On the back of a black, flocked toy spider sits a glossy red hourglass that should read as a raised mark with a crisp edge. It lies on a full dome, 42 mm long and 39.2 wide at its base and 21.6 high, which runs from 16.7 mm ahead of the body's middle to 25.3 mm behind it, in a 0.3 mm deep recess that will be cut to its outline, and it finds its place by two 1.8 mm holes on the centre line, 7.5 and 13 mm behind the body's middle, through a wall 1.2 mm thick. The mark may fill the stretch from 2 to 24 mm behind the middle and 10.5 mm to each side; children will pick at its edge, and 1,000,000 are needed a year.

Paint beside flock gives a ragged edge, and the brief wants a raised one, so the mark is a moulding in red ABS. The gloss comes from a polished cavity.

The outline is about 19.7 mm long and 17.6 wide, with a waist of about 8 mm. Every corner is rounded. Both faces follow the dome: the top stands 0.7 mm proud and the underside sits 0.27 mm deep in the 0.3 mm recess, which leaves 0.03 mm for glue. The piece is thus about 1 mm thick, but for its pegs, and cools evenly.

The top edge is rounded by 0.6 mm of the 0.7 that stands out, so a fingernail finds little to catch. Two 1.6 mm pegs reach through the wall. They place the mark and stop it turning while the glue sets. Solid, they would be too thick at 1.6 mm behind a glossy 1 mm face, which bears about 0.6 mm: the gloss would sink over each peg. So each peg has a 0.8 mm core from its end up to the mark's underside, which leaves it a wall of 0.4 mm.

CAD program (build123d, mm):

```python
"""Hourglass.

The origin lies on the floor under the body's middle, 16 mm below the dome's base; +y points to the tail and +z up.
"""

import math
from functools import cache
from build123d import *

WALL = 1.2
HIGH_SEAM = 16  # the height of the dome's base
ABDOMEN = (-16.7, 25.3, 19.6)
ABDOMEN_DOME = (ABDOMEN, HIGH_SEAM, (0, 2.5, 1.5), 37.6, (1.8, 2.5, 2.5))
MARK = [(0, 2.9, 1), (3.6, 6.3, 8), (9.3, 8.7, 1.2), (7.5, 12, 5), (3.4, 15, 1), (6, 17.2, 4), (7.2, 19.9, 1), (2.8, 21.2, 6), (0, 23.2, 1)]
MARK_SUNK, MARK_PROUD, MARK_EDGE = 0.3, 0.7, 0.6
MARK_PEGS = [(0, 7.5), (0, 13)]
PEG, PEG_CORE = 1.6, 0.8  # cored, so that the gloss doesn't sink over the pegs
FAR = 50


def oval(size, inset=0.0, start=1):
    """It starts at its back (1) or front (-1)."""
    front, back, half = size
    return Wire([Edge.make_ellipse((back - front) / 2 - inset, half - inset, Plane((0, (front + back) / 2, 0), x_dir=(0, start, 0), z_dir=(0, 0, 1)))])


def lobe(rim, rim_z, crown, crown_z, fullness, inset=0.0, start=1):
    """A dome or bowl, lofted through ovals from its rim to its flat crown. inset gives the same form that far inside."""
    rim = (rim[0] + inset, rim[1] - inset, rim[2] - inset)
    crown = (crown[0] + inset / 3, crown[1] - inset / 3, crown[2] - inset / 3)
    rise = crown_z - rim_z - math.copysign(1, crown_z - rim_z) * inset
    last, sections = math.radians(84), []
    for step in range(13):
        high = math.sin(last * step / 12)
        share = high / math.sin(last)
        round_off = [1 - (1 - high ** n) ** (1 / n) for n in fullness]
        whole = [1 - (1 - math.sin(last) ** n) ** (1 / n) for n in fullness]
        size = [a + (b - a) * (0.96 * part / full + 0.04 * share) for a, b, part, full in zip(rim, crown, round_off, whole)]  # the straight share gives the rim its draft
        sections.append(Pos(Z=rim_z + rise * share) * oval(size, start=start))
    return Solid.make_loft(sections)


@cache
def abdomen(inset=0.0):
    return lobe(*ABDOMEN_DOME, inset)


def hourglass(grow=0.0):
    """The mark's outline, as a prism through the abdomen."""
    corners = MARK + [(-x, y, r) for x, y, r in MARK[-2:0:-1]]
    with BuildPart() as prism:
        with BuildSketch(Plane.XY.offset(HIGH_SEAM + 2)) as outline:
            Polygon([corner[:2] for corner in corners], align=None)
            for x, y, radius in corners:
                fillet(outline.vertices().sort_by_distance((x, y, 0))[0], radius)
            if grow:
                offset(amount=grow)
        extrude(amount=FAR)
    return prism.part


def mark_pegs(d):
    return [Solid.make_cylinder(d / 2, FAR, Plane((x, y, HIGH_SEAM + 2))) for x, y in MARK_PEGS]


@cache
def make_hourglass():
    with BuildPart() as mark:
        add(hourglass())
        add(lobe(*ABDOMEN_DOME, -MARK_PROUD, start=-1), mode=Mode.INTERSECT)
        fillet([edge for edge in mark.edges() if edge.bounding_box().min.Z > HIGH_SEAM + 3], MARK_EDGE)
        add(abdomen(MARK_SUNK - 0.03), mode=Mode.SUBTRACT)
        for peg, core in zip(mark_pegs(PEG), mark_pegs(PEG_CORE)):  # the core ends at the mark's underside
            add(((peg - core) & abdomen()) - abdomen(WALL + 0.6))
    return mark.part


result = make_hourglass()
```
